A rocking button and a sprung bolt need a housing in a distribution board's door. From the middle of the door's 35.3 mm square cut-out and back from its front face: the door is 2.5 thick, thinned to 1.5 at x 1.2 to 6.2 along top and bottom. The button, 28.4 × 31 × 2, turns up to 25.5° on a 2 mm upright pin at x -3, depth 1.5, its left side going in; two fingers on it, 2.4 × 2.2 at x -12.5 and 4.8 above and below the middle, reach to depth 12.2 at rest and draw the bolt.

The bolt is 15 wide and 4.4 thick, lies at depth 7.15 to 11.55 and slides 3.9 along x against a spring 4 in diameter, 11 long, seated at x -7.2. Devices fill everything right of x -5.5 from depth 6. Spring force stays under 5 N. It is indoors, flame-retardant, and made 60,000 times a year.

The devices decide the shape. Right of x -5.7 the housing may be only 5.5 deep, which leaves 0.5 to them; the bolt's guide goes left of that line, where there is depth for a tunnel 4.7 × 15.3. A post at its end seats the spring.

The button's pocket is 1 mm deeper on the pressed side, and its floor ends the swing. Two ribs on the other side hold the button flush at rest.

A front flange of 38 × 41 × 2 covers the cut-out. Two snap arms hold it from behind. They run sideways along the walls, because the shallow depth would make them too short: 1.6 thick and 7.9 long to the barb's near edge, they bend 0.6 at a strain of 1.5 × 1.6 × 0.6 / 7.9² = 2.3 percent. Flame-retardant ABS allows that. Slides in the mould form the arms, pin holes and tunnel.

CAD program (FreeCAD, mm):

```python
"""Latch bezel.

x runs to the right and z up from the middle of the door's cut-out; y runs back, with the door's front face at y = -7.
"""

import FreeCAD as App
import Part
from FreeCAD import Vector
import math

WALL = 2
RIB = 1.4
DRAFT = 1
RIB_DRAFT = 0.5
PLAY = 0.15
BARB = 0.6
SIDES = (1, -1)
SHELF_Y = 78.5
RAIL_H = 7.5
MODULE = 18
CARRIER_Y = SHELF_Y - WALL
RAIL_Y = CARRIER_Y - RAIL_H
ARM = 1.5
FULL_WINDOW = 14 * MODULE + 1
DEVICE_DEPTH = 70
FACE_Y = -7
LATCH_X, BEZEL, BUTTON, BUTTON_GAP = -121, (38, 41), (28.4, 31), (0.9, 0.4)
BEZEL_Y, BEZEL_BACK, GUIDE_X = FACE_Y - WALL, RAIL_Y - DEVICE_DEPTH - 0.5, (-18.5, -FULL_WINDOW / 2 - LATCH_X - 0.2)
PIVOT_X = -3
PIVOT_Y = -5.5
PIVOT_D = 2
CUTOUT = 35
CATCH_X = (2.2, 5.2)
CATCH_Y = FACE_Y + 1.5
FINGER_X = -11.3
FINGER_Z = 4.8
FINGER_W = 2.4
BOLT_T = 4.4
BOLT_BODY = 15
SPRING_D = 4
POCKET_X, POCKET_Z = (BUTTON[i] / 2 + BUTTON_GAP[i] for i in (0, 1))
SPRING_SEAT = GUIDE_X[1] - ARM
TUNNEL_Y, TUNNEL_Z = BOLT_T + 2 * PLAY, BOLT_BODY / 2 + PLAY


def about(middle, size):
    return middle - size / 2, middle + size / 2


def both(half):
    return -half, half


def block(x, y, z, draft=DRAFT):
    """Drafted block: it spans x and z at depth y[0] and narrows toward y[1]."""
    (x0, x1), (z0, z1) = sorted(x), sorted(z)
    inset = abs(y[1] - y[0]) * math.tan(math.radians(draft))
    low = (x0, x1, z0, z1)
    high = (x0 + inset, x1 - inset, z0 + inset, z1 - inset)
    if y[1] < y[0]:
        low, high = high, low
    return Part.makeWedge(low[0], min(y), low[2], high[2], high[0],
                          low[1], max(y), low[3], high[3], high[1])


def bezel_pocket():
    """The button's pocket, deeper under the side that is pressed, with a notch at each end of the pivot and a window for each finger."""
    pocket = block(both(POCKET_X), (BEZEL_Y, BEZEL_BACK - ARM), both(POCKET_Z), RIB_DRAFT)
    pocket = pocket.fuse(block((-POCKET_X, SPRING_SEAT), (BEZEL_Y, -WALL), both(POCKET_Z), RIB_DRAFT))
    pocket = pocket.fuse(block(about(PIVOT_X, PIVOT_D), (BEZEL_Y, FACE_Y - 0.5), both(POCKET_Z + 0.7)))
    for z in both(FINGER_Z):
        pocket = pocket.fuse(block((FINGER_X - FINGER_W - 0.4, SPRING_SEAT - 1), (PLAY, -WALL), about(z, FINGER_W + 0.6), -DRAFT))
    return pocket.removeSplitter()


def bolt_tunnel():
    """The bolt's room, on both sides of the post that seats the spring."""
    tunnel = block((0.05 - TUNNEL_Y, -0.05), GUIDE_X[::-1], both(TUNNEL_Z - 0.05), -RIB_DRAFT)
    tunnel.rotate(Vector(0, 0, 0), Vector(0, 0, 1), -90)
    return tunnel.cut(block((SPRING_SEAT, 0), (0, TUNNEL_Y), about(0, SPRING_D), 0))


bezel = Part.makeBox(BEZEL[0], WALL, BEZEL[1], Vector(-BEZEL[0] / 2, BEZEL_Y, -BEZEL[1] / 2))
corners = [e for e in bezel.Edges if abs(e.CenterOfMass.y - (BEZEL_Y + FACE_Y) / 2) < 0.01]
bezel = bezel.makeFillet(3, corners)
bezel = bezel.makeFillet(1.2, [e for e in bezel.Edges if e.CenterOfMass.y < BEZEL_Y + 0.01])
half, inside, floor = CUTOUT / 2, CATCH_Y + PLAY, BEZEL_BACK - ARM
bezel = bezel.fuse(block(both(half), (FACE_Y, CATCH_Y), both(half), 0))
for x, y in ((POCKET_X + ARM, BEZEL_BACK), (GUIDE_X[1], 0)):
    bezel = bezel.fuse(block((-POCKET_X - ARM, x), (FACE_Y, y), both(half)))
# Guide for the bolt, with a slot for each finger's tip
bezel = bezel.fuse(block(GUIDE_X, (BEZEL_BACK, TUNNEL_Y + WALL), both(TUNNEL_Z + ARM))).removeSplitter()
bezel = bezel.cut(bolt_tunnel())
bezel = bezel.cut(bezel_pocket())
for s in SIDES:
    bezel = bezel.cut(block((FINGER_X - FINGER_W - 0.4, 0), (BOLT_T, TUNNEL_Y + WALL), about(s * FINGER_Z, FINGER_W + 0.6), -DRAFT))
    bezel = bezel.fuse(block((POCKET_X - 3, POCKET_X + 1), (floor, FACE_Y), about(s * 9, RIB))).removeSplitter()  # the button rests here
    # Snap arm, freed from the wall by three slits
    wall = (s * (POCKET_Z - 1.2), s * (half + 1))
    bezel = bezel.cut(block((1, POCKET_X - 2), (FACE_Y, inside), wall, 0))
    bezel = bezel.cut(block((1, CATCH_X[0]), (FACE_Y, 0), wall, 0))
    bezel = bezel.cut(block((1, POCKET_X - 2), (floor, 0), (wall[0], s * POCKET_Z), 0))
    barb = [(inside, half - 1), (inside, half + PLAY + BARB), (inside + 0.6, half + PLAY + BARB), (BEZEL_BACK, half - 0.3), (BEZEL_BACK, half - 1)]
    points = [Vector(CATCH_X[0], y, s * z) for y, z in barb]
    outline = Part.Face(Part.makePolygon(points + points[:1]))
    bezel = bezel.fuse(outline.extrude(Vector(CATCH_X[1] - CATCH_X[0], 0, 0))).removeSplitter()
bezel = bezel.cut(Part.makeCylinder(PIVOT_D / 2 + 0.05, BEZEL[1], Vector(PIVOT_X, PIVOT_Y, -BEZEL[1] / 2)))

result = bezel.removeSplitter()
Part.show(result)
```
